A waist belt closes in front by pressing its left half onto the outside of its right half. Design the right half's share of that closure.

The left half carries a hook patch 200 mm long and 38 mm high. The two must hold with at least 80 mm engaged and let the belt's girth change by 270 mm.

The right half is 45 mm high here and ends 374 mm in front of the hip axis, measured along the belt. Edging tape laps 3.5 mm over its face on all sides. An elastic loop encircles everything 101 mm in front of the hip. The closure is pulled in shear with about 36 N and is opened several times a day, in rain and sweat. 2,000 belts a year take one each.

The range sets the length. With 80 mm engaged at either extreme, tape and hook patch together give their summed length less 160 mm. For 270 mm of range the tape must be at least 230 mm long. I use 268 mm, which gives 308 mm.

It is woven nylon loop tape 1 mm thick, the soft side of the closure, so the exposed part does not catch on clothing. At 38 mm it fills the height between the laps of edging and matches the hook patch. The smallest engaged area is 80 × 38 = 3,040 mm², and 36 N on it is only 12 kPa of shear.

The front end stops 0.5 mm short of the edging. Corners are rounded to 3 mm against peeling. The tape is die cut and sewn on.

CAD program (CadQuery, mm):

```python
"""Loop tape."""

import math
import cadquery as cq


def polar(r, angle):
    return r * math.cos(math.radians(angle)), r * math.sin(math.radians(angle))


HIP_Y = 125  # centre line to the body face of a housing, with the frame pushed together for packing
STIFFENER_T = 1.5
BINDING_B = 3.5  # tape that is folded over every cut edge, and laps both faces so far
BELT_Y = HIP_Y - STIFFENER_T
BELLY_X, BELLY_R, TUCK = 20, 100, 86  # the right half runs on under the left one, TUCK degrees round the far side of the belly
TAPE_B, LOOP_T = 38, 1
BELT_TOP, BELT_LOW, BELT_END = 118, 73, 101
KEEPER_B = 5
BELT_MIDDLE = (BELT_LOW + BELT_TOP) / 2

END_GAP = BINDING_B + 0.5
FIRST = math.degrees((BELT_END + KEEPER_B - END_GAP - BELLY_X) / BELLY_R) - 90
LAST = TUCK - math.degrees(END_GAP / BELLY_R)
INNER_R, OUTER_R = BELLY_R, BELLY_R + LOOP_T


def on_belly(r, angle, side):
    """A point on the belly's round right (-1) or left (1) corner."""
    x, y = polar(r, angle)
    return BELLY_X + x, side * (BELT_Y - BELLY_R) + y


result = (
    cq.Workplane("XY", origin=(0, 0, BELT_MIDDLE - TAPE_B / 2))
    .moveTo(*on_belly(INNER_R, FIRST, -1))
    .threePointArc(on_belly(INNER_R, FIRST / 2, -1), on_belly(INNER_R, 0, -1))
    .lineTo(*on_belly(INNER_R, 0, 1))
    .threePointArc(on_belly(INNER_R, LAST / 2, 1), on_belly(INNER_R, LAST, 1))
    .lineTo(*on_belly(OUTER_R, LAST, 1))
    .threePointArc(on_belly(OUTER_R, LAST / 2, 1), on_belly(OUTER_R, 0, 1))
    .lineTo(*on_belly(OUTER_R, 0, -1))
    .threePointArc(on_belly(OUTER_R, FIRST / 2, -1), on_belly(OUTER_R, FIRST, -1))
    .close()
    .extrude(TAPE_B)
    # the four corners of the tape
    .edges().filter(lambda e: e.Length() < LOOP_T + 0.01)
    .fillet(3)
)
```
